An outdoor wall light needs a cover that closes a 4 in round box (102 mm across, lugs 88.9 apart and level, #8 screws) and carries two lamps, a sensor and a plug on 1/2-14 NPSM stems. Taking the wall as zero and the box's centre as axis, the four port faces are centred 48 mm out and 22.5 off the wall, at 29°, 90°, 151° and 270°, each leaning 31° outward; every stem enters 12 mm and has an 18 × 2 O-ring in an 18.3 mm groove, centred 2.2 below the face. A foam ring, 115 by 96 mm and 5 thick, must close to 3 against either a surface box's rim or the wall round a flush box, an M4 screw earths the cover from inside, a lamp can load its port with 2.6 N·m, and 100,000 are needed a year for use in rain and sun.

Angled threads, three of which carry bending, in a weatherproof shell, point to a metal casting: A380 aluminium, die cast and powder coated, with threads, seal bores and earth point left bare. The shell is a 120 mm dome, 31 high, with a 2.2 mm wall and 2° of draft outside.

Each port gets a thick pad inside, so that its full 12 mm depth is metal. The first 4.5 mm is a plain 21.5 bore, which leaves 1.6 mm for the 2 mm O-ring, a 20% squeeze. The thread below it is 7.5 mm long, about four pitches.

The box screws pass through 5 mm holes, with their seats sunk to 17 mm off the wall. These holes open 44.45 mm out, inside the foam ring's 48 mm inner radius, so rain that crept under a bare screw head would reach the mains wiring. Each screw therefore has a washer of EPDM rubber, which bears rain and sun, under its head: 8 mm across with a 4 mm bore and 1 mm thick, supplied with the cover. It grips the 4.2 mm screw, laps the hole's edge by 1.5 mm and drops into the 9.5 mm seat. Two rings stop 3 mm short of the wall: a rib at 50 to 52 mm radius presses the foam on a surface box, and a ledge from 55.5 outward presses it on the wall. The channel between them is shallower behind the ports, where the die would otherwise be a thin blade. An inner boss is tapped M4 for earth.

CAD program (FreeCAD, mm):

```python
"""Cover."""

import math

import FreeCAD as App
import Part
from FreeCAD import Vector

STEM_D = 20.9
STEM_R = STEM_D / 2
STEM_IN = 12
SEAL_BORE_D, SEAL_BORE_DEPTH, SEAL_LEAD_D = 21.5, 4.5, 22.3  # the mouth clears the tap's 21.2 crests
COVER_R, COVER_H, SKIRT_H, DOME_R, FLAT_R, COVER_WALL = 60, 31, 11.5, 90, 15.5, 2.2
DOME_Z = COVER_H - math.sqrt(DOME_R**2 - FLAT_R**2)  # the centre of the crown's sphere
BOX_CENTRES, BOX_HOLE_D, BOX_SEAT_D, BOX_SEAT_Z = 88.9, 5, 9.5, 17  # 4 in round box, lugs 3-1/2 in apart; each seat takes an 8 x 4 x 1 rubber washer
PORT_R, PORT_Z, PORT_TILT, PORT_DEPTH, PORT_BOSS_R = 48, 22.5, 31, STEM_IN, 12.5
PORTS = {"left": 151, "right": 29, "top": 90, "bottom": 270}
EARTH_AT, EARTH_Z, EARTH_DEPTH = (18, -14), 16, 9.5
FOAM_GAP = 3
BOX_RIM_R, RIB_W, LEDGE_R = 50, 2, 55.5  # a rib presses the foam onto a surface box's rim, a ledge onto the wall round a flush box


def slope(angle):
    return math.tan(math.radians(angle))


def turned(*points):
    """The solid of revolution about Z of the outline (r, z)."""
    outline = [Vector(r, 0, z) for r, z in points]
    face = Part.Face(Part.makePolygon(outline + outline[:1]))
    return face.revolve(Vector(0, 0, 0), Vector(0, 0, 1), 360)


def pin(r, start, end, draft=0.0):
    """A round boss along Z, of radius r at its start, that widens by the draft."""
    return turned((0, start), (r, start), (r + abs(end - start) * slope(draft), end), (0, end))


def tapped(d, pitch, depth):
    """A blind tapped hole, up from z = 0."""
    core, thread = (d - pitch) / 2, depth - 2 * pitch
    return turned((0, 0), (d / 2, 0), (d / 2, thread), (core, thread), (core, depth), (0, depth + 0.6 * core))


def shift(x, y, z):
    return App.Placement(Vector(x, y, z), App.Rotation())


def port(name):
    """The face of a port in the cover, z outward."""
    turn = App.Placement(Vector(0, 0, 0), App.Rotation(Vector(0, 0, 1), PORTS[name]))
    return turn * App.Placement(Vector(PORT_R, 0, PORT_Z), App.Rotation(Vector(0, 1, 0), PORT_TILT))


def flare(*circles):
    """The solid between two circles (radius, placement)."""
    rims = []
    for r, place in circles:
        rim = Part.Wire(Part.makeCircle(r))
        rim.Placement = place
        rims.append(rim)
    return Part.makeLoft(rims, True)


def dome():
    """The cover's outside: a skirt and a spherical crown with a flat centre."""
    crown_r = math.sqrt(DOME_R**2 - (SKIRT_H - DOME_Z) ** 2)
    mid_r = (crown_r + FLAT_R) / 2
    rim_r = COVER_R - SKIRT_H * slope(2)
    lines = Part.makePolygon(
        [
            Vector(FLAT_R, 0, COVER_H),
            Vector(0, 0, COVER_H),
            Vector(0, 0, 0),
            Vector(COVER_R, 0, 0),
            Vector(rim_r, 0, SKIRT_H),
            Vector(crown_r, 0, SKIRT_H),
        ]
    )
    crown = Part.Arc(
        Vector(crown_r, 0, SKIRT_H),
        Vector(mid_r, 0, DOME_Z + math.sqrt(DOME_R**2 - mid_r**2)),
        Vector(FLAT_R, 0, COVER_H),
    ).toShape()
    face = Part.Face(Part.Wire(lines.Edges + [crown]))
    solid = face.revolve(Vector(0, 0, 0), Vector(0, 0, 1), 360)
    # the skirt's upper rim
    rim = [e for e in solid.Edges if isinstance(e.Curve, Part.Circle) and abs(e.Curve.Radius - rim_r) < 1e-4]
    return solid.makeFillet(1.2, rim)


def cover_room():
    """The hollow behind the cover, round its pads, bosses and gasket ledge."""
    r, top = COVER_R - COVER_WALL, COVER_H - COVER_WALL
    room = turned((0, 0), (r, 0), (r - top * slope(3), top), (0, top)).common(
        Part.makeSphere(DOME_R - COVER_WALL, Vector(0, 0, DOME_Z))
    )
    for name in PORTS:
        pad = port(name) * shift(1.5, 0, -PORT_DEPTH)
        raised = shift(0, 0, 14) * pad
        room = room.cut(flare((14.5, pad), (15.5, raised)))
    for x in (-BOX_CENTRES / 2, BOX_CENTRES / 2):
        room = room.cut(pin(BOX_SEAT_D / 2 + 2, BOX_SEAT_Z - COVER_WALL, COVER_H, 4).translated(Vector(x, 0, 0)))
    room = room.cut(pin(4, EARTH_Z, COVER_H, 3).translated(Vector(*EARTH_AT, 0)))
    rib, spread = BOX_RIM_R + RIB_W, 1.5
    room = room.cut(turned((LEDGE_R, FOAM_GAP), (COVER_R, FOAM_GAP), (COVER_R, COVER_H), (LEDGE_R - spread, COVER_H)))
    room = room.cut(turned((BOX_RIM_R, FOAM_GAP), (rib, FOAM_GAP), (rib + spread, COVER_H), (BOX_RIM_R - spread, COVER_H)))
    # the channel between them is shallow behind each port, where the die would be a blade
    x, z = BOX_RIM_R + 0.3, FOAM_GAP + 2
    half, wide = 24 / 2, 24 / 2 + COVER_H * slope(3)
    section = Part.makePolygon(
        [
            Vector(x, -half, z),
            Vector(x, half, z),
            Vector(x, wide, z + COVER_H),
            Vector(x, -wide, z + COVER_H),
            Vector(x, -half, z),
        ]
    )
    shallow = Part.Face(section).extrude(Vector(10, 0, 0))
    for angle in PORTS.values():
        room = room.cut(shallow.rotated(Vector(0, 0, 0), Vector(0, 0, 1), angle))
    return room


machined = True

cover = dome()
for name in PORTS:  # each boss flares outward, so that it leaves a straight die
    cover = cover.fuse(
        flare((PORT_BOSS_R, port(name)), (PORT_BOSS_R + 2.1, port(name) * shift(2.1, 0, -6.5)))
    )
cover = cover.cut(cover_room())

seat = turned((0, BOX_SEAT_Z), (BOX_SEAT_D / 2, BOX_SEAT_Z), (BOX_SEAT_D / 2 + 0.9, COVER_H), (0, COVER_H))
seat = seat.makeFillet(0.8, [min(seat.Edges, key=lambda e: e.BoundBox.ZMax)])
for x in (-BOX_CENTRES / 2, BOX_CENTRES / 2):
    cover = cover.cut(seat.translated(Vector(x, 0, 0)))
    cover = cover.cut(Part.makeCylinder(BOX_HOLE_D / 2, BOX_SEAT_Z, Vector(x, 0, 0)))

if machined:
    bore = turned(
        (0, 1),
        (STEM_R, 1),
        (STEM_R, 0),
        (SEAL_LEAD_D / 2, 0),
        (SEAL_BORE_D / 2, -(SEAL_LEAD_D - SEAL_BORE_D) / 2),
        (SEAL_BORE_D / 2, -SEAL_BORE_DEPTH),
        (STEM_R, -SEAL_BORE_DEPTH),
        (STEM_R, -PORT_DEPTH - 1),
        (0, -PORT_DEPTH - 1),
    )
    for name in PORTS:
        bore.Placement = port(name)
        cover = cover.cut(bore)
    cover = cover.cut(tapped(4, 0.7, EARTH_DEPTH).translated(Vector(*EARTH_AT, EARTH_Z)))

result = cover.removeSplitter()
Part.show(result)
```
